Eleven of these blades stand evenly spaced between the two plates of a centrifugal fan wheel. They move the air, join the plates and set the distance between them. The wheel is backward-curved and turns clockwise seen from the inlet side.

Heights count from the back plate's upper face, radii from the fan's axis. The back plate is flat under the blades and 174 mm across. The shroud is 175 mm across. In section its underside is the lower part of an arc of 31.8 mm radius, centred at 96 mm radius and 68.8 mm height. Both plates are 0.8 mm steel and can be pierced to suit you.

Stay outside 62 mm radius, where the inlet comes down. Beyond each plate's outer face, 5 mm are free.

The wheel runs at up to 3,600 rpm and must stand a 4,300 rpm spin test. The air reaches 40 °C and carries oil mist. We need 220,000 blades a year.

The blade has to space two plates and hold them together at 4,300 rpm, and 220,000 a year pay for a progressive die. I stamp it from 0.6 mm stainless 304, which needs no coating that folding could crack.

It is a single arc of 60 mm radius and 45 mm length, so one bend forms it. It leaves the rim at 21° to the tangent. The lower edge is straight. The upper edge follows the shroud for 40 mm from the trailing edge, so the blade itself sets the plates' distance, 38.4 mm at the outlet.

Three 5 mm tabs on each edge pass through the plates and fold flat outside them. A blade weighs about 10.3 g at 75 mm mean radius, so the spin test pulls 0.0103 × 450.3² × 0.075 = 157 N. Over six tabs of 5 × 0.6 mm that is 9 MPa in shear.

A round notch on each side of every tab keeps a corner radius from holding the edge off the plate.

The part in CadQuery (millimetres):

```python
"""Blade.

Radii count from the fan's axis, heights from the underside of the folded lower tabs,
which is 1.4 below the back plate's upper face.
"""

from math import cos, degrees, hypot, radians, sin, sqrt
import cadquery as cq

SHEET = 0.8
BLADE_T, BLADE_R, BLADE_LENGTH = 0.6, 60, 45
BLADE_TIP_R, OUTLET_ANGLE = 86.3, 21
BLADE_RISE = 40  # length of the edge that lies under the shroud
TABS_AT = (7.5, 19.5, 31.5)  # along the blade from its trailing edge
TAB_W, LOWER_FOLD, UPPER_FOLD = 5, 3.6, 4.4
NOTCH_R, BLADE_CORNER = 0.7, 0.8
NOTCHES_AT = [s + side * (TAB_W / 2 + NOTCH_R + 0.1) for s in TABS_AT for side in (-1, 1)]  # reliefs beside the tabs
PLATE_Z = BLADE_T
PLATE_TOP = PLATE_Z + SHEET
SHROUD_CENTRE, SHROUD_R = (96, 70.2), 31  # arc of the outer face
SHROUD_ARC = (190, 255)
RING_Z = 69


def drawn_shell(radius, thickness):
    """A round pressing along the shroud's arc. The metal lies outside the radius."""
    start, end = SHROUD_ARC
    inner, outer = [
        [
            (SHROUD_CENTRE[0] + r * cos(radians(a)), SHROUD_CENTRE[1] + r * sin(radians(a)))
            for a in (start, (start + end) / 2, end)
        ]
        for r in (radius, radius + thickness)
    ]
    return (
        cq.Workplane("XZ")
        .moveTo(*inner[0])
        .threePointArc(inner[1], inner[2])
        .lineTo(*outer[2])
        .threePointArc(outer[1], outer[0])
        .close()
        .revolve(360, (0, 0, 0), (0, 1, 0))
    )


def turn(angle):
    return cq.Location((0, 0, 0), (0, 0, 1), angle)


def on_blade(along):
    """A place on the blade's middle arc: x points out of the convex face, y to the trailing edge."""
    centre = cq.Location((BLADE_TIP_R, 0, 0)) * turn(-OUTLET_ANGLE) * cq.Location((-BLADE_R, 0, 0))
    return centre * turn(-degrees(along / BLADE_R)) * cq.Location((BLADE_R, 0, 0))


def blade_point(along, out=0):
    """A point in plan, at a distance out from the middle arc."""
    return (on_blade(along) * cq.Location((out, 0, 0))).toTuple()[0][:2]


def shroud_height(along, depth=SHEET):
    """Where the blade's convex face meets the shroud, at a depth under its outer face."""
    x, y = blade_point(along, BLADE_T / 2)
    return SHROUD_CENTRE[1] - sqrt((SHROUD_R + depth) ** 2 - (SHROUD_CENTRE[0] - hypot(x, y)) ** 2)


TAB_PLACES = [on_blade(along) for along in TABS_AT]


def blade_strip(start, end, z=0):
    """The blade's section in plan between two places along it."""
    middle = (start + end) / 2
    inner, outer = [[blade_point(s, out) for s in (start, middle, end)] for out in (-BLADE_T / 2, BLADE_T / 2)]
    return (
        cq.Workplane("XY", origin=(0, 0, z))
        .moveTo(*inner[0])
        .threePointArc(inner[1], inner[2])
        .lineTo(*outer[2])
        .threePointArc(outer[1], outer[0])
        .close()
    )


def blade_vane():
    """The blade without its tabs; its upper edge follows the shroud."""
    side = cq.Plane(on_blade(TABS_AT[-1]) * cq.Location(cq.Plane.named("YZ")))
    edge = [
        (side.toLocalCoords(cq.Vector(*blade_point(s), 0)).x, shroud_height(s)) for s in range(-2, BLADE_RISE + 1, 3)
    ]
    above = (
        cq.Workplane(side)
        .spline(edge)
        .lineTo(-BLADE_LENGTH, edge[-1][1])
        .lineTo(-BLADE_LENGTH, RING_Z)
        .lineTo(edge[0][0], RING_Z)
        .close()
        .extrude(BLADE_LENGTH, both=True)
    )
    vane = blade_strip(0, BLADE_LENGTH, PLATE_TOP).extrude(RING_Z - PLATE_TOP).cut(above)
    # corners of the trailing edge
    vane = vane.faces(">Y").edges("not |Z").fillet(BLADE_CORNER)
    notch = cq.Workplane("XY").cylinder(2 * BLADE_T, NOTCH_R).rotate((0, 0, 0), (0, 1, 0), 90).val()
    for s in NOTCHES_AT:
        for z in (PLATE_TOP, shroud_height(s)):
            vane = vane.cut(cq.Workplane(obj=notch.moved(on_blade(s) * cq.Location((0, 0, z)))))
    return vane


def folded_tabs(length, height):
    tab = (
        cq.Workplane("XY")
        .moveTo(0, -TAB_W / 2)
        .lineTo(length - TAB_W / 2, -TAB_W / 2)
        .threePointArc((length, 0), (length - TAB_W / 2, TAB_W / 2))
        .lineTo(0, TAB_W / 2)
        .close()
        .extrude(height)
        .val()
    )
    return cq.Workplane(obj=cq.Compound.makeCompound([tab.moved(place) for place in TAB_PLACES]))


upper_folds = folded_tabs(UPPER_FOLD, RING_Z).intersect(drawn_shell(SHROUD_R - BLADE_T, BLADE_T))

# The tabs pass through both plates and are folded flat on their outer faces; the folds are drawn square
blade = cq.Workplane("XY")
for s in TABS_AT:
    blade = blade.add(blade_strip(s - TAB_W / 2, s + TAB_W / 2).extrude(RING_Z))
blade = blade.combine()
shroud_torus = (
    cq.Workplane("XZ").moveTo(*SHROUD_CENTRE).circle(SHROUD_R - BLADE_T).revolve(360, (0, 0, 0), (0, 1, 0))
)
blade = blade.cut(shroud_torus)
blade = blade.union(folded_tabs(LOWER_FOLD, BLADE_T)).union(upper_folds).union(blade_vane())

result = blade
```
